Four pillars hold the upper and lower frame plates of a small camera drone apart, and printed parts are threaded onto them like beads.

- Distance between the plates' facing surfaces: 40 mm.
- Each plate is fixed by an M3 screw through a 3.2 mm hole, on the pillar's axis. The screws reach 5 to 6 mm past the plate's face.
- Three printed sleeves fill the full height and are pressed on from above, with about 100 N each. Their bores will be made to suit the pillar.
- A duct's lip passes 3 mm from the pillar's axis.
- Side load: at worst one pillar takes a whole 50 N push on the duct, 28 mm above the lower plate.
- Dry outdoor use, lowest practical mass, 480 a year.

A round pillar suits sleeves that are pressed on, and it can be turned from bar with very little cutting. A 5 mm long knurl of 0.5 mm pitch at each end, its crests flush with the bar, gives a grip while the lower screws are tightened. Aluminium 6061-T6 is light and threads well.

The diameter is 5 mm. That leaves 1 mm of wall round an M3 thread, where 4 mm would leave only 0.5 mm, and it clears the duct's lip by 0.5 mm. Taken as a free cantilever, it sees 50 × 28 = 1,400 N mm. The knurl's grooves, about 0.25 mm deep, leave 4.5 mm across their roots at the foot, and 0.75 mm of wall. On the tapped section there, with a modulus of 7.2 mm³, that is 195 MPa, about 71% of the alloy's yield of about 275 MPa. A coarser knurl would cut deeper and must not be used.

Both ends are threaded 8 mm deep, 2 mm more than the longest screw reaches, with the drilled hole running 1.5 mm further for the tap. The middle stays solid. Chamfers of 0.3 mm on the ends help the sleeves start. The length of 40 mm sets the plate spacing directly.

The part in FreeCAD (millimetres):

```python
"""Standoff. The knurls at its ends are not modelled."""

import FreeCAD as App
import Part
from FreeCAD import Vector

STANDOFF_D, STANDOFF_L = 5, 40
STANDOFF_THREAD = 8
ROD_CHAMFER = 0.3
PILOT_PAST = 3  # pitches of drilled hole beyond the thread
M3 = (3, 0.5)


def tapped_rod(d, length, size, pitch, depth):
    rod = Part.makeCylinder(d / 2, length)
    rod = rod.makeChamfer(ROD_CHAMFER, [e for e in rod.Edges if isinstance(e.Curve, Part.Circle)])
    for end, inward in ((Vector(0, 0, length), Vector(0, 0, -1)), (Vector(0, 0, 0), Vector(0, 0, 1))):
        thread = Part.makeCylinder(size / 2, depth, end, inward)
        pilot = Part.makeCylinder((size - pitch) / 2, depth + PILOT_PAST * pitch, end, inward)
        rod = rod.cut(thread).cut(pilot)
    return rod.removeSplitter()


result = tapped_rod(STANDOFF_D, STANDOFF_L, *M3, STANDOFF_THREAD)
Part.show(result)
```
